Before a serve, the robot must know that a shuttle hangs in its holder. A reflex light sensor does this: a plain cylinder 5 mm across and 25 mm long, range 120 mm. Design its mount.

It goes on a vertical plate 4 mm thick, with two screws from behind, 3 x 12 mm and thread-forming, one 14 mm above the other. The lower screw is the datum. The shuttle hangs mouth up, its axis 8 mm out from the plate's face and 42 mm to one side. The open mouth is 65 mm across and 58 mm below the datum. The sensor should see the skirt's inner wall, since the feathers' outside is hidden by the holder.

The holder's jaw turns 4 to 12 mm out from the face and comes within 10.5 mm of the datum on the shuttle's side. Its finger swings past underneath, so at that depth nothing may hang more than 8 mm below the datum. Two a year; weight matters little.

The sensor has to look down into the mouth at a compound angle, which is awkward to drill but costs nothing in a print. The mount is therefore a small block of black PA12, sintered from powder lying flat.

The sensing face sits 23.5 mm out from the plate, 10 mm toward the shuttle and 13 mm below the lower screw, beyond the jaw's plane. From there the line of sight runs 1 out, 3 across and 4 down. It enters the mouth and meets the skirt's inner wall 67 mm away, a little over half the sensor's range.

A 5.1 mm bore along that line passes right through the block, so the sensor can be slid to its place and glued, with its lead out at the back. A sintered hole this small can come out 0.2 mm or more tight, and the sensor has only 0.1 mm of play, so a 5.1 mm drill is first run through the bore by hand.

The block is 14 mm wide. That puts its side 7 mm from the datum, about 3 mm clear of the jaw when it opens. Two 2.5 mm holes, 11 mm deep, take the 8 mm of screw that comes through the plate.

CAD program (FreeCAD, mm):

```python
"""Sensor hood. It stands on the hanger, which is the vertical plate, and points the sensor at the shuttle's skirt.

The origin is the robot's, on the floor: the lower screw enters the block at (117.5, -548, 1058).
x runs out from the plate, the shuttle lies toward -y, and z is up.
"""

import FreeCAD as App
import Part
from FreeCAD import Vector

X = Vector(1, 0, 0)
MAST = 15
SHORT_MAST_X = 140
BOOM_X = SHORT_MAST_X - MAST
HOME_D = 5
HANGER_X = BOOM_X - MAST / 2
HOOD_Y, HOOD_T, HOOD_SCREW_Z = -548, 14, (1058, 1072)
HOOD_OUTLINE = [(HANGER_X, 1052), (134, 1052), (157, 1070), (157, 1073), (HANGER_X, 1078)]
EYE_AT, EYE_WAY = Vector(141, HOOD_Y - 10, 1045), Vector(1, -3, -4).normalize()


def drill(piece, at, way, d, depth):
    """A flat-ended hole in the piece that is being built."""
    return piece.cut(Part.makeCylinder(d / 2, depth, at, way))


def outline(points, y):
    """A face inside straight edges, upright at y."""
    corners = [Vector(x, y, z) for x, z in points]
    return Part.Face(Part.makePolygon(corners + corners[:1]))


part = outline(HOOD_OUTLINE, HOOD_Y - HOOD_T / 2).extrude(Vector(0, HOOD_T, 0))
part = part.makeFillet(1, [e for e in part.Edges if e.BoundBox.YLength > HOOD_T / 2])
for z in HOOD_SCREW_Z:
    part = drill(part, Vector(HANGER_X, HOOD_Y, z), X, 2.5, 11)
part = drill(part, EYE_AT + EYE_WAY * 10, EYE_WAY * -1, HOME_D + 0.1, 50)

result = part
Part.show(result)
```
